We need the outer carrier of a drone's washing lance. The water runs in a separate steel pipe inside it, so this part sees no pressure. It holds the pipe straight and keeps the nozzle out in front.

From the rear end, in mm: two clamps, 25.04 bore and 12 wide, hold it at 14 and 124. A light cross bow, 25.4 bore, sits at 342. A plug closes the rear end, and a nozzle guide starts at 571; both have spigots that will be made to suit your bore. The pipe goes in from behind with its end fitting on, which is 19 across.

The nozzle's tip is at 666. If it brushes a wall, 20 N pushes it sideways. The jet's recoil, 38.5 N, comes in at the rear plug, along the axis. Expect spray and -20 to 50 °C. Every gram counts on a flying machine. One each, 100 a year.

The brush against the wall decides the wall thickness. From the front clamp's edge at 130 mm to the nozzle's tip is 536 mm, so 20 N gives 10.7 N m.

The clamps ask for 25 mm outside. With a 0.6 mm wall the section modulus is 274 mm³ and the stress 39 MPa, far below what 7075-T6 bears. The recoil adds less than 1 MPa. The tube weighs about 75 g.

The bore is 23.8 mm, which passes the 19 mm fitting and leaves the plug and the guide a wall of about 2 mm round it.

The tube is sawn from drawn stock to 571 mm, anodised all over to 10 µm, and painted only forward of 130 mm. The clamps leave 0.04 mm on the diameter: the anodising takes about 0.01, but paint would take about 0.1, so the rear 130 mm is masked. Drawn tube can itself come about 0.1 over, so that length is gauged before anodising and polished down to 25.02 where it is thicker. At worst this takes 0.04 off the wall and brings the stress to 42 MPa. It has no holes: clamps hold it from outside and the end pieces are glued in, so nothing weakens the section at the front clamp, where the bending peaks.

CAD program (CadQuery, mm):

```python
"""Lance tube."""

import cadquery as cq

TUBE_WALL = 0.6
LANCE_D = 25
LANCE_L = 571


def tube(d, wall, length):
    return cq.Workplane("XY").circle(d / 2).circle(d / 2 - wall).extrude(length)


result = tube(LANCE_D, TUBE_WALL, LANCE_L)
```
